Inside a robot's wrist, a bevel gear must drive the input of the last reducer. Design the shaft that links them.

All distances run along the shaft's axis from the point where it crosses the wrist's bend axis. The bevel gear has an 8 mm bore with a 3 mm keyway, and its back face is at 24 mm. A 6201 ball bearing (12 x 32 x 10 mm) sits from 24 to 34 mm. Beyond it the free space is 27.5 mm in diameter. The reducer's 8 mm input shaft reaches in from a shoulder at 83 mm to its end at 68 mm. Its 3 x 3 mm key lies from 71 to 81 mm. Keep the near end at least 8 mm from the crossing point.

The torque peaks at 1 N m, at up to 6,500 rpm. The reducer has its own bearings and must get no end thrust. It is pushed on last, and nobody can reach a screw there. Make 40 a year.

The joint to the reducer has to be a blind plug-in, so the shaft ends in a socket. It is turned from C45 in two chuckings; 1 N m needs no hardening.

From 10 to 24 mm it is 8 mm thick, with a seat for the bevel gear's key. The next 10 mm are 12.01 mm, a light press in the bearing. From 34 to 82 mm the shaft is 16 mm thick, and the step holds the bearing's inner ring.

The socket is an 8 mm bore from 64 to 82 mm. It is 4 mm deeper than the reducer's shaft reaches, and the shaft ends 1 mm short of the reducer's shoulder, so no thrust passes. A keyway runs from 70 mm to the open end. The key slides in with the reducer and is then shut in by the wall, which is 2.6 mm thick over the keyway. By itself the keyway would stop against solid metal at 70 mm, where a slotting tool cannot run out. So a 4 mm hole is drilled first, through the wall at 69 mm and in line with the keyway. It gives the 3 mm wide tool 2.6 mm of free way over its full width.

The weakest section is the 8 mm end at its key seat, at about 21 MPa in shear.

The part in CadQuery (millimetres):

```python
"""Twist shaft."""

import cadquery as cq

# DIN 6885 A: depths in shaft and hub; 3 x 3 on 8 mm, as servo motors have it
KEY_W, KEY_H, KEY_SHAFT, KEY_HUB = 3, 3, 1.8, 1.4
MITRE_KEY = (12, 10)  # start, length; start: along the key's own shaft, from that shaft's origin
WAVE_SHAFT = 8
WAVE_FLANGE = 8
WAVE_BACK = 12
MITRE_BACK = 24
BEARINGS = {"6201": (12, 32, 10)}
JOURNAL = 0.01  # interference of a shaft in a bearing's inner ring
WRIST_L = 88

TWIST_BEARING = (MITRE_BACK, MITRE_BACK + BEARINGS["6201"][2])  # against a shoulder, which sets the mitre gear's distance
TWIST_BACK = WRIST_L + WAVE_FLANGE - WAVE_BACK
TWIST_KEYWAY = (70, TWIST_BACK - 2)  # DIN 6885, open to the end: the reducer's key slides in, is shut in by the wall, and passes no thrust
RUNOUT_D, RUNOUT_Z = 4, 69  # hole through the wall, drilled first: the keyway's slotting tool runs out in it

edge = 0.3  # every outer corner has a lead-in chamfer
end = TWIST_BACK - 2
journal = (12 + JOURNAL) / 2
bore = WAVE_SHAFT / 2

TWIST_SHAFT = [
    (0, 10),
    (4 - edge, 10),
    (4, 10 + edge),
    (4, TWIST_BEARING[0]),
    (journal - edge, TWIST_BEARING[0]),
    (journal, TWIST_BEARING[0] + edge),
    (journal, TWIST_BEARING[1]),
    (8 - edge, TWIST_BEARING[1]),
    (8, TWIST_BEARING[1] + edge),
    (8, end - edge),
    (8 - edge, end),
    (bore + edge, end),
    (bore, end - edge),
    (bore, 64),
    (0, 64),
]

shaft = cq.Workplane("XZ").polyline(TWIST_SHAFT).close().revolve(360, (0, 0), (0, 1))

key_start, key_length = MITRE_KEY
key_seat = (
    cq.Workplane("YZ", origin=(8 / 2 - KEY_SHAFT, 0, key_start + key_length / 2))
    .slot2D(key_length, KEY_W, 90)
    .extrude(KEY_H)
)

keyway = cq.Workplane("XY", origin=(0, 0, TWIST_KEYWAY[0])).box(
    WAVE_SHAFT / 2 + KEY_HUB,
    KEY_W,
    TWIST_KEYWAY[1] - TWIST_KEYWAY[0],
    centered=(False, True, False),
)

# from the bore out through the keyway's side
runout = cq.Workplane("YZ", origin=(0, 0, RUNOUT_Z)).circle(RUNOUT_D / 2).extrude(9)

result = shaft.cut(key_seat).cut(keyway).cut(runout)
```
